Background: a rover's two-cell pack needs a home between its loudspeaker and its computer, and the circuit board above needs support there. The datum is the deck's top, under the middle of the pack and its foam room together; x points forward, y left.

- Pack: 37 x 19 x 68 mm with round flanks, 100 g, its middle 24 mm up. It slides out to the left, with 2 mm of foam room at its end.
- Left tyre: radius 33.5 mm about x −22.5, z −20, from y 51 outward.
- Board underside at z 46.7, with 2.7 mm holes at x −20, y ±29. It is removed for service.
- Deck holes of 2.7 mm at x −12.5, y ±30, reached from below, for 2.2 x 13 mm tapping screws.
- Lid over the left end, 2 mm thick. Its two 2.6 mm holes lie 14 mm either side of the pack's middle, along its 19 mm thickness, for 2.2 x 6.5 mm tapping screws.
- Speaker behind x −24.5; another board ahead of x 12.5 at z 39.
- A ribbon 16 x 0.3 mm crosses the deck at y 16. A foam pad, 15 mm across and 3 thick, must press on it.
- Landings of 5 g. One is made.

The tyre settles the pack's attitude. Upright, the lower cell would pass 32.1 mm from the axle and hit the 33.5 mm tyre. Leaning 25 degrees moves that cell forward and up, to 35.0 mm.

For a single piece with a leaning pocket, feet and columns, I choose sintered PA12. The loose powder comes out through the open mouth, whichever way up the box is built. The pocket has 0.6 mm of play round the pack and 1.8 mm walls, and is 70 mm deep.

Two 7 mm deep columns rise behind the pocket to the board. They take M2.5 inserts, because those joints are undone for service. The deck screws are seldom touched, so they cut their own thread in 1.7 mm pilots. The lid gets two bosses beside the mouth, also with pilots.

A round seat under the pocket stops 2 mm above the ribbon. It squeezes the 3 mm foam pad by 1 mm as the box is screwed down.

The model, in CadQuery:

```python
"""Battery box."""

import math
import cadquery as cq

TAP_PILOT = 1.7
INSERT_D = 3.5
LEAD_IN = 0.4
TYRE_D = 67
AXLE_Z = TYRE_D / 2
GEAR_H = 22
LOWER_TOP = AXLE_Z - GEAR_H / 2
PILLAR_L = 25
WOOD = 6
DECK_Z = LOWER_TOP + PILLAR_L
DECK_TOP = DECK_Z + WOOD
PCB, PI_T, PI_LIFT = 1.6, 1.5, 3
HAT_X = 24.5
HAT_Y = 29
PI_X = 76
REAR_X = PI_X - 2 * HAT_X
GAP_MOTOR = 17
GAP_EXPANSION = 16
GAP_POWER = 6
PI_Z = DECK_TOP + PI_LIFT
MOTOR_Z = PI_Z + PI_T + GAP_MOTOR
EXPANSION_Z = MOTOR_Z + PCB + GAP_EXPANSION
POWER_Z = EXPANSION_Z + PCB + GAP_POWER
REAR_POST = (REAR_X - HAT_X, HAT_Y)
PACK, PACK_X, PACK_Z, PACK_LEAN = (19, 68, 37), 22.5, 77.5, 25
PACK_PLAY = 0.6
WALL = 1.8
LID_BOSS = 6.5
PAD_D = 15
PAD_ROOM = 2
CELL_OFF = (PACK[2] - PACK[0]) / 2
BOX_HALF_Y, COLUMN = (PACK[1] + PAD_ROOM) / 2, 7
BOX_SCREWS = [(10, -30), (10, 30)]
LID_SCREWS = [(-14, 0), (14, 0)]
RIBBON_T = 0.3
RIBBON_Y = 16
RIBBON_PAD_AT = (PACK_X + CELL_OFF * math.sin(math.radians(PACK_LEAN)), RIBBON_Y, DECK_TOP + RIBBON_T + PAD_ROOM)

post_x, post_top, middle = REAR_POST[0] - PACK_X, POWER_Z - DECK_TOP, PACK_Z - DECK_TOP
rear, front, wide = post_x - COLUMN / 2, post_x + COLUMN / 2, BOX_HALF_Y - HAT_Y + COLUMN / 2

lean = math.radians(PACK_LEAN)
BOX_MOUTH = cq.Plane(
    origin=(0, BOX_HALF_Y, middle),
    xDir=(math.cos(lean), 0, math.sin(lean)),
    normal=(0, -1, 0),
)  # its z runs into the box


def pack_outline(more):
    """The two cells from their end, that much larger all round."""
    return cq.Workplane(BOX_MOUTH).slot2D(PACK[2] + 2 * more, PACK[0] + 2 * more, 90)


box = pack_outline(PACK_PLAY + WALL).extrude(2 * BOX_HALF_Y + WALL)

# feet, and columns under the power board
foot = [
    (rear, 0), (12, 0), (12, 12), (0, middle), (-5, middle + 14),
    (front, middle + 14), (front, post_top), (rear, post_top),
]
for y in (BOX_HALF_Y, wide - BOX_HALF_Y):
    box = box.union(cq.Workplane("XZ", origin=(0, y, 0)).polyline(foot).close().extrude(wide))

box = box.union(cq.Workplane(BOX_MOUTH).pushPoints(LID_SCREWS).circle(LID_BOSS / 2).extrude(wide))

# seat of the pad that holds the ribbon
seat_at = (RIBBON_PAD_AT[0] - PACK_X, RIBBON_PAD_AT[1], RIBBON_PAD_AT[2] - DECK_TOP)
box = box.union(cq.Workplane("XY", origin=seat_at).circle((PAD_D + 1) / 2).extrude(12))

box = box.cut(pack_outline(PACK_PLAY).extrude(2 * BOX_HALF_Y))
mouth_edges = box.faces(">Y").val().innerWires()[0].Edges()
box = box.newObject(mouth_edges).chamfer(LEAD_IN)

box = (
    box.faces(">Z")
    .workplane(origin=(0, 0, post_top))
    .pushPoints([(post_x, -HAT_Y), (post_x, HAT_Y)])
    .cskHole(INSERT_D, INSERT_D + 2 * LEAD_IN, 90, depth=7.5)
)
box = box.cut(cq.Workplane(BOX_MOUTH).pushPoints(LID_SCREWS).circle(TAP_PILOT / 2).extrude(7))
box = box.cut(
    cq.Workplane("XY")
    .pushPoints([(x - PACK_X, y) for x, y in BOX_SCREWS])
    .circle(TAP_PILOT / 2)
    .extrude(8.5)
)

result = box
```
